Design the screw cap that keeps pool water out of a robot's charging socket at 3 m depth. Measured outward from the robot's flank, the socket has a ring nut 23.4 mm across and 4 mm high, then an M20 x 1.5 thread up to 9 mm with two flats, 18.4 mm across, and an 18 mm nose that ends at 12.2 mm with a 12 mm bore in its face. A 13 x 1.5 mm O-ring is to seal on that face. Owners turn the cap with wet fingers before and after every charge, in sun and chlorinated water. The moulding shop has no unscrewing cores; it makes 30,000 a year.

The seal decides the inside. A ring on the cap's floor, 1.2 mm high and 13.5 mm across, stops on the nose just inside the O-ring. It also holds the O-ring while the cap is off. At 13 mm across, no more than the O-ring's bore, it would let the seal drop out at any charge; at 13.5 mm it stretches the O-ring by 4%, so that it grips. The stretch thins the 1.5 mm cord to 1.48 mm, which is then squeezed by 0.28 mm, or 19%, however hard the owner turns.

The mouth is 23.8 mm wide and clears the nut by 0.2 mm all round and 0.3 mm above. The rim stays 2 mm off the flank, so nothing touches before the stop does. About three turns of thread engage, less the sixth that the socket's flats take away.

PP resists chlorine and is tough enough for a thread that is used often. Sun turns plain PP brittle, so the grade is a black one, stabilised with about 2% of carbon black. The cap is injection moulded with a plain cored hole and then tapped M20 x 1.5 in a jig, since the mould can't unscrew a core.

Eight ribs round the tapered side, 0.5 to 0.9 mm proud, give wet fingers a hold. The foot is 28.4 mm across and the whole cap 13.6 mm high.

CAD program (build123d, mm):

```python
"""Charging cap. z = 0 is its rim, 2 mm off the robot's flank when the cap is closed, and z points outward."""

from build123d import *

GAP = 0.3
CAP_THREAD = 7.5
PORT_NUT = 4
PORT_NOSE = 12.2
CAP_LIFT = 2
CAP_FLOOR = 11.4
CAP_MOUTH = PORT_NUT - CAP_LIFT + GAP


def turned(*points):
    """A ring about z from its section, as (r, z); a third size rounds that corner."""
    section = Face(Wire.make_polygon([(r, 0, z) for r, z, *_ in points]))
    for r, z, radius in (point for point in points if len(point) == 3):
        section = section.fillet_2d(radius, [section.vertices().sort_by_distance((r, 0, z))[0]])
    return Solid.revolve(section, 360, Axis.Z)


def ruled(*sections):
    return Solid.make_loft([s if isinstance(s, Wire) else Wire.make_polygon(s) for s in sections], ruled=True)


def ring_of(shape, count, start=0.0):
    return [shape.rotate(Axis.Z, start + 360 * k / count) for k in range(count)]


with BuildPart() as cap:
    stop = PORT_NOSE - CAP_LIFT  # it clears the socket's nut, and stops on its nose inside the O-ring, which the stop ring stretches by 4% to hold it
    add(turned((12, 0), (14.2, 0), (14.1, 2.4), (13.1, 3), (12.1, 12.6), (11.1, 13.6), (0, 13.6), (0, CAP_FLOOR), (5, CAP_FLOOR), (5.2, stop), (6.75, stop), (6.75, CAP_FLOOR),
               (9.2, CAP_FLOOR), (9.25, CAP_THREAD), (10, CAP_THREAD), (10, CAP_MOUTH), (11.9, CAP_MOUTH)))
    flute = ruled([(11, -3.4, 2.4), (13.6, -3, 2.4), (13.6, 3, 2.4), (11, 3.4, 2.4)], [(10.5, -3, 12.4), (12.8, -2.5, 12.4), (12.8, 2.5, 12.4), (10.5, 3, 12.4)])
    add(ring_of(flute, 8))

result = cap.part
```
